Slotted photo interrupters mark the limits and home of a positioning stage, and this small part darkens them. It mounts on a flat face with two M2 threads 5.5 mm apart along the travel. Measured from the line through those threads, the light beam is 9 mm away and the floor of the sensor's slot 13.5 mm. The slot is 2 mm wide and runs from 0.5 mm behind the mounting face's plane to 1.5 mm in front. On curved axes the part lifts out of the slot by up to 2 mm. The edge that trips the beam belongs 2 mm from the middle between the threads, with half a millimetre of setting either way, and the beam must stay dark for 3 mm beyond. Fourteen per stage make 840 a year.

At 840 a year with no load to carry, this is a flat blank: 0.5 mm stainless 304, laser cut, tumbled and passivated. Lying on the mounting face, it keeps 0.5 mm from the near wall of the slot and 1 mm from the far one.

The shape is an L. An 11 x 5 mm strap takes the screws, and a blade reaches 13 mm from the screw line. That stops 0.5 mm short of the slot's floor, and still covers the beam by 2 mm when a curved axis lifts it. The blade is 3.5 mm wide, so the beam stays dark for the 3 mm of overtravel.

One long slot, 2.4 mm wide, serves both screws and gives ±0.5 mm to set the trip point. Turned over, the same blank works for the other direction of travel.

The part in FreeCAD (millimetres):

```python
"""Flag."""

import FreeCAD as App
import Part
from FreeCAD import Vector

CLEARANCE = {2: 2.4, 2.5: 2.9, 3: 3.4, 4: 4.5, 5: 5.5, 6: 6.6}


def both(half, about=0):
    return (about - half, about + half)


FLAG_T = 0.5
FLAG_HOLES = both(2.75)
FLAG, FLAG_SETTING = [(-5.5, -2.5), (5.5, -2.5), (5.5, 13), (2, 13), (2, 2.5), (-5.5, 2.5)], 0.5


def prism(span, outline):
    """An outline extruded along Z."""
    points = [Vector(x, y, span[0]) for x, y in outline]
    profile = Part.Face(Part.makePolygon(points + points[:1]))
    return profile.extrude(Vector(0, 0, span[1] - span[0]))


def slot(span, start, end, width):
    """A round-ended slot along X, between the centres of its ends."""
    r = width / 2
    z = span[0]
    a, b = Vector(start, -r, z), Vector(end, -r, z)
    c, d = Vector(end, r, z), Vector(start, r, z)
    profile = Part.Wire([
        Part.LineSegment(a, b).toShape(),
        Part.Arc(b, Vector(end + r, 0, z), c).toShape(),
        Part.LineSegment(c, d).toShape(),
        Part.Arc(d, Vector(start - r, 0, z), a).toShape(),
    ])
    return Part.Face(profile).extrude(Vector(0, 0, span[1] - span[0]))


flag = prism(both(FLAG_T / 2), FLAG)
flag = flag.cut(slot(both(FLAG_T / 2), FLAG_HOLES[0] - FLAG_SETTING, FLAG_HOLES[1] + FLAG_SETTING, CLEARANCE[2]))  # sets the trip point

result = flag
Part.show(result)
```
